We need the fixed side of the vise on a cut-off saw, the part that stock is pressed against, square or mitred up to 45 degrees either way.

Take the front bolt's centre on the table as datum. Two M10 bolts with 20 mm washers screw into the table, one at the datum and one 35 mm behind it. The closed vise jaw, 76 mm wide and 58 mm high, meets your face 20 mm in front of the datum. Its force, 3,000 N, acts 28 mm above the table on the line through both bolts. The jaw turns on an upright pin 22 mm in front of its face, and the pin slides along that line.

The wheel's near side runs 57 mm to one side of that line, and nothing may touch it at any setting. The lowered gear case passes 71 mm above the table. Stock is pipe to 100 mm, angle and bar. Users sometimes screw a wooden packing board to the face. Expect sparks and grit. Yearly need: 60,000.

An angle gives a face and a clamped foot in one piece: 5 mm S235, bent with a 5 mm inside radius in a progressive die, tumbled and painted black.

The foot turns about the front bolt in a 10.5 mm hole. That bolt is on the line of the vise force, so a square cut does not try to turn the fence. An arc slot of 35 mm radius takes the second bolt and ends at 45 degrees each way.

A mitre does try to turn it, back towards square. At 45 degrees, without friction at the jaw, the face is pushed with 3,000 × √2 = 4,240 N. With the 100 mm pipe this acts 20 + 22 + 100 = 142 mm along the face from the front bolt, which makes 602 N m. The second bolt, tightened to 25 kN, grips with only about 25,000 × 0.15 × 35 = 131 N m. So the fence does not hold the full vise force at a mitre, but about 3,000 × 131/602 = 650 N with that pipe. The instructions must say to tighten the fence's bolts hard and the vise lightly for a mitre, and to check before the cut that the fence has not moved.

The face is 59 mm high, just over the jaw and under the gear case. Towards the wheel it runs only 42 mm. Its corner is then √(20² + 42²) = 46.5 mm from the pivot. The foot's edge reaches further, 49 mm, and passes 57 − 49 = 8 mm from the wheel, so the fence clears it at every angle. The other end runs 136 mm to back long stock. The price is that the short end does not hold the stock when the long end is swung too far to the rear for the stock's width. At 45 degrees the middle of the jaw then lies 20 + 22 = 42 mm plus the stock's width along the face, so it presses past the short end by that whole width and the stock can swing round. With the 100 mm pipe it passes the end from arctan(42/142) = 16 degrees on. The fence alone does not meet 45 degrees that way, and no change to it would. To turn 5 mm clear of the wheel, the short end could be √(52² − 20²) = 48 mm long, which backs only 48 − 42 = 6 mm stock. A packing board run out past it is no cure either. The 100 mm pipe is pushed (22 + 100)/√2 = 86 mm from the line through the bolts, beyond the wheel's near side. For 50 mm bar, a board 20 mm thick and 58 mm high stands out 50 + 20 = 70 mm past the steel, and the push of 4,240 N bends it to 4,240 × 70/(58 × 20²/6) = 77 MPa, over three times the 24 MPa of C24 softwood, right beside the wheel.

The lead engineer must therefore choose before the saw is made. Either both hands are cut with the long end to the front, and the stock is rolled half a turn about its length for the other hand; the instructions and a label on the saw then forbid mitres with the long end to the rear. Or the vise and the fence's bolts move √(20² + 142²) + 5 − 57 = 91 mm further from the wheel, for a short end 142 mm long, and the stub that can't be clamped grows by as much. The first is advised. With the long end to the front the face is long enough for 136 − 42 = 94 mm; the 100 mm pipe relies on friction at the jaw for the last 6 mm, for which 6/122 = 0.05 is enough. A 9 mm hole in the long end takes the packing board's screw. The instructions must say to take the board off before the fence is turned and leave it off for mitres: one 20 mm thick and level with the short end reaches √(40² + 42²) = 58 mm from the pivot, and the wheel is at 57 mm. Notches at the ends of the bend keep it from tearing.

CAD program (FreeCAD, mm):

```python
"""Fence. The origin lies on the table at the face, 20 mm in front of the front bolt's centre; x runs to the rear, y away from the wheel, z up."""

import math
import FreeCAD as App
import Part
from FreeCAD import Vector

VISE_T = 5
VISE_R = 5
FENCE_ENDS = (-42, 136)
FENCE_H = 59
FENCE_FOOT = (-32, 125)
FENCE_PIVOT, FENCE_BORE, FENCE_PITCH, FENCE_SWING, FENCE_HOLE = 20, 10.5, 35, 45, (88, 30)


def polar(r, angle, about=Vector(0, 0, 0)):
    return about + Vector(math.cos(math.radians(angle)), math.sin(math.radians(angle)), 0) * r


def arc(start, middle, end):
    return Part.Arc(start, middle, end).toShape()


def outline(*corners):
    """A polygon through (x, y) or (x, y, corner radius)."""
    points = [Vector(c[0], c[1], 0) for c in corners]
    bends = []
    for i, corner in enumerate(corners):
        point = points[i]
        if len(corner) > 2:
            r = corner[2]
            back = (points[i - 1] - point).normalize()
            ahead = (points[(i + 1) % len(points)] - point).normalize()
            half = back.getAngle(ahead) / 2
            reach = r / math.tan(half)
            middle = point + (back + ahead).normalize() * (r / math.sin(half) - r)
            bends.append((point + back * reach, middle, point + ahead * reach))
        else:
            bends.append((point, None, point))
    edges = []
    for i, (start, middle, end) in enumerate(bends):
        edges.append(Part.makeLine(bends[i - 1][2], start))
        if middle is not None:
            edges.append(arc(start, middle, end))
    return Part.Face(Part.Wire(edges))


bend, (y0, y1), (f0, f1), edge = VISE_T + VISE_R, FENCE_ENDS, FENCE_FOOT, FENCE_PITCH + 14

# drawn flat, then stood up: x to y, y to z, z to x
wall = outline(
    (y0, 0, 2), (f0 - 5.2, 0, 2), (f0 - 5.2, bend + 3, 2.5), (f0, bend + 3, 2.5), (f0, bend), (f1, bend), (f1, bend + 3, 2.5), (f1 + 5.2, bend + 3, 2.5), (f1 + 5.2, 0, 2),
    (y1, 0, 2), (y1, FENCE_H - 10, 4), (y1 - 11, FENCE_H, 4), (y0 + 11, FENCE_H, 4), (y0, FENCE_H - 10, 4)
).extrude(Vector(0, 0, VISE_T))
wall = wall.rotated(Vector(0, 0, 0), Vector(1, 1, 1), 120)
# for a packing board, which comes off before the fence is turned
wall = wall.cut(Part.makeCylinder(4.5, VISE_T, Vector(0, *FENCE_HOLE), Vector(1, 0, 0)))

centre = Vector(bend, f0, bend)
diagonal = Vector(-1, 0, -1).normalize()
corner = Part.Face(Part.Wire([
    arc(Vector(0, f0, bend), centre + diagonal * bend, Vector(bend, f0, 0)),
    Part.makeLine(Vector(bend, f0, 0), Vector(bend, f0, VISE_T)),
    arc(Vector(bend, f0, VISE_T), centre + diagonal * VISE_R, Vector(VISE_T, f0, bend)),
    Part.makeLine(Vector(VISE_T, f0, bend), Vector(0, f0, bend)),
])).extrude(Vector(0, f1 - f0, 0))

pivot = Vector(FENCE_PIVOT, 0, 0)
low, high = (polar(edge, a, pivot) for a in (-52, 52))
foot = outline(
    (bend, f0), (19, f0, 3), (23, low.y, 3), (low.x, low.y), (high.x, high.y), (26, f1, 6), (bend, f1)
).extrude(Vector(0, 0, VISE_T))
bow = Part.Face(Part.Wire([
    arc(low, polar(edge, 0, pivot), high),
    Part.makeLine(high, low),
])).extrude(Vector(0, 0, VISE_T))
foot = foot.fuse(bow).cut(Part.makeCylinder(FENCE_BORE / 2, VISE_T, pivot))

slot_r = 10.2 / 2
inner, outer = FENCE_PITCH - slot_r, FENCE_PITCH + slot_r
inner_low, inner_high = (polar(inner, a, pivot) for a in (-FENCE_SWING, FENCE_SWING))
outer_low, outer_high = (polar(outer, a, pivot) for a in (-FENCE_SWING, FENCE_SWING))
swing = Part.Face(Part.Wire([
    arc(inner_low, polar(inner, 0, pivot), inner_high),
    arc(inner_high, polar(slot_r, FENCE_SWING + 90, polar(FENCE_PITCH, FENCE_SWING, pivot)), outer_high),
    arc(outer_high, polar(outer, 0, pivot), outer_low),
    arc(outer_low, polar(slot_r, -FENCE_SWING - 90, polar(FENCE_PITCH, -FENCE_SWING, pivot)), inner_low),
])).extrude(Vector(0, 0, VISE_T))

result = wall.fuse(corner).fuse(foot.cut(swing)).removeSplitter()
Part.show(result)
```
